A model servo reverses many times a second, and this is the fastest wheel in its gear train: 5,400 rpm, with little inertia wanted.
- Driven by a 10-tooth pinion, module 0.3, 20° pressure angle, profile shift +0.4, at 9 mm centres, reducing 5:1. Total backlash 0.05 mm, half of it from this wheel.
- Peak torque passed on: 39 mN m.
- It is carried by a steel pinion whose toothed end, Ø3.54 over the crests and 1 mm long, enters from above.
- Heights from the wheel's lower face: the fixed deck lies 0.25 mm below, and the next wheel's rim passes 1.35 mm above.
- Greased, in a closed case that gets warm.
- Needed: 20,000 a year, cut no finer than module 0.3.

Five to one from ten teeth means 50, and at module 0.3 that gives the 9 mm centres exactly. The pinion is shifted out by 0.4, so the wheel is shifted in by as much and comes to 15.4 mm over its tips.

The tooth load is small: 39 mN m at 7.5 mm radius is 5.2 N. On a 1 mm face that is 17 MPa nominal, so I can choose the material for inertia. Aluminium 7075-T6 makes the disc weigh about 0.45 g, where steel would weigh 1.3 g and resist each reversal nearly three times as much. One millimetre also leaves 0.35 mm under the next wheel.

It is turned from bar and hobbed. The bore is 3.5 mm, 0.04 under the pinion's crests, so that they bite and still grip when the aluminium has warmed and grown. A lead-in on the upper side starts the press straight.

The part in CadQuery (millimetres):

```python
"""First wheel."""

from math import acos, cos, pi, radians, sin, tan
import cadquery as cq

MESH_1 = (0.3, 10, 50, 0.4, 0.025, 0.025)
LEAD_IN = 0.3
FLARE = LEAD_IN * tan(radians(30))
WHEEL_1_T = 1.0
STUB_1_D = 3.5


def polar(r, angle):
    return r * cos(angle), r * sin(angle)


def tip_d(module, teeth, shift):
    return module * (teeth + 2 + 2 * shift)


def wheel_of(mesh):
    module, _, teeth, shift, _, thinning = mesh
    return module, teeth, -shift, thinning


def toothed(module, teeth, shift, thinning, pressure=20):
    """Outline of involute teeth, one of them centred on +x; each tooth is thinned."""
    alpha = radians(pressure)
    base_r = module * teeth / 2 * cos(alpha)
    root_r = module * (teeth - 2.5 + 2 * shift) / 2
    tip_r = tip_d(module, teeth, shift) / 2
    start_r = max(base_r, root_r)

    def half_angle(r):
        roll = acos(base_r / r)
        return (pi / 2 + 2 * shift * tan(alpha)) / teeth + tan(alpha) - alpha - tan(roll) + roll

    flank = [(r, half_angle(r)) for r in (start_r + (tip_r - start_r) * f for f in (0, 0.15, 0.4, 0.7, 1))]
    if root_r < base_r - 0.01:
        flank = [(root_r, flank[0][1])] + flank

    pitch = 2 * pi / teeth
    less = thinning / (module * teeth)

    def side(k, way):
        return [polar(r, k * pitch + way * (h - less)) for r, h in flank]

    outline = cq.Workplane("XY").moveTo(*side(0, -1)[0])
    for k in range(teeth):
        rising, falling = side(k, -1), side(k, 1)[::-1]
        outline = (
            outline.spline(rising[1:], includeCurrent=True)
            .threePointArc(polar(tip_r, k * pitch), falling[0])
            .spline(falling[1:], includeCurrent=True)
            .threePointArc(polar(flank[0][0], (k + 0.5) * pitch), side(k + 1, -1)[0])
        )
    return outline.close()


def turned(profile):
    """A body of revolution about z from (radius, z) corners."""
    return cq.Workplane("XZ").polyline(profile).close().revolve(360, (0, 0, 0), (0, 1, 0))


def seat(d, mouth, floor):
    """A round seat between two heights, with a lead-in at its mouth."""
    inward = LEAD_IN if floor > mouth else -LEAD_IN
    return turned([(0, mouth), (d / 2 + FLARE, mouth), (d / 2, mouth + inward), (d / 2, floor), (0, floor)])


result = toothed(*wheel_of(MESH_1)).extrude(WHEEL_1_T).cut(seat(STUB_1_D, WHEEL_1_T, 0))
```
